About 2 kW has to enter a round vessel through its wall, from a heater that lies on a coated surface 290.4 mm across. It is in series with a 2.9 ohm floor heater on 208 V, and the average over the heated area should stay below 15 kW/m². Measured from the vessel's flat underside, the wall is straight from 22 mm up and the liquid stands at 219 mm; the heated part must lie between the two. Both leads, 2.4 mm thick, come from below in one 40 mm wide channel and are welded on outside the heated area, where the foot may already curve. A silicone layer 3.5 mm thick covers it all. It runs at about 256 °C, and 100 are needed a year.

For 2 kW in series with 2.9 ohms I need about 15 ohms. Nichrome foil 0.1 mm thick gives that in one track 9.5 mm wide and 12.8 m long: 0.00109 × 12,770 / (0.1 × 9.5) = 14.7.

The track goes up and down in 74 legs, each 175 mm high, from 24.5 to 199.5 mm. The top stays 20 mm under the liquid, and the average is 13 kW/m². An even number of legs brings both ends out at the bottom, where 10 mm tabs take the leads.

Neighbouring legs are 2.8 mm apart. The two ends of the band differ by about 174 V, so they keep 4 mm. The return bends are round, which eases the hot inner corners but doesn't remove them. At the slot's end, of 1.4 mm radius, the current is 9.5 / (1.41 × ln(10.91 / 1.41)) = 3.3 times as dense as in the legs, so the foil makes about 11 times the heat per area there. The silicone bears 300 °C for long, so the bends of the first heater must be measured at full power with the liquid at its hottest, 180 °C.

A laser cuts the flat foil, and it is then rolled to the vessel.

CAD program (CadQuery, mm):

```python
"""Wall element. A foil band, slotted from alternate edges into one track with round return bends.

z = 0 lies 35.5 below the vessel's flat underside, so the legs start at z = 60.
"""

from math import pi
import cadquery as cq

BORE, QUARTZ = 279.4, 5  # wall
QUARTZ_R = BORE / 2 + QUARTZ
BOND_T = 0.5
FOIL, TRACK, TAB_L = 0.1, 9.5, 10
FOIL_R = QUARTZ_R + BOND_T
LEGS, LEG_H, ELEMENT_Z, END_GAP = 74, 175, 60, 4
DEG_PER_MM = 180 / (pi * (FOIL_R + FOIL / 2))
BAND_L, BAND_START = 360 / DEG_PER_MM - END_GAP, END_GAP / 2 * DEG_PER_MM
TRACK_PITCH = (BAND_L - TRACK) / (LEGS - 1)
RETURN_R = (TRACK_PITCH + TRACK) / 2

bend = cq.Workplane("YZ", origin=(0, 0, LEG_H / 2 - RETURN_R))
slot = (
    cq.Workplane("YZ")
    .center(0, -TRACK)
    .slot2D(LEG_H, TRACK_PITCH - TRACK, 90)
    .extrude(2, both=True)
)
cutter = (
    bend.center(0, TRACK_PITCH / 2)
    .rect(2 * RETURN_R + 2, TRACK_PITCH)
    .extrude(2, both=True)
    .cut(bend.circle(RETURN_R).extrude(2, both=True))
    .union(slot)
)

band = (
    cq.Workplane("XZ")
    .moveTo(FOIL_R, ELEMENT_Z)
    .rect(FOIL, LEG_H, centered=False)
    .revolve(BAND_L * DEG_PER_MM, (0, 0), (0, 1))
    .rotate((0, 0, 0), (0, 0, 1), BAND_START)
)
for first, flip in (1, 0), (2, 180):
    cutters = [
        cutter.val().moved(
            cq.Location((0, 0, 0), (0, 0, 1), 180 + (i - LEGS / 2) * TRACK_PITCH * DEG_PER_MM)
            * cq.Location((FOIL_R, 0, ELEMENT_Z + LEG_H / 2))
            * cq.Location((0, 0, 0), (1, 0, 0), flip)
        )
        for i in range(first, LEGS, 2)
    ]
    band = band.cut(cq.Workplane(obj=cq.Compound.makeCompound(cutters)))

for start in BAND_START, -BAND_START - TRACK * DEG_PER_MM:  # tabs for the leads
    tab = (
        cq.Workplane("XZ")
        .moveTo(FOIL_R, ELEMENT_Z - TAB_L)
        .rect(FOIL, TAB_L, centered=False)
        .revolve(TRACK * DEG_PER_MM, (0, 0), (0, 1))
        .rotate((0, 0, 0), (0, 0, 1), start)
    )
    band = band.union(tab)

result = band
```
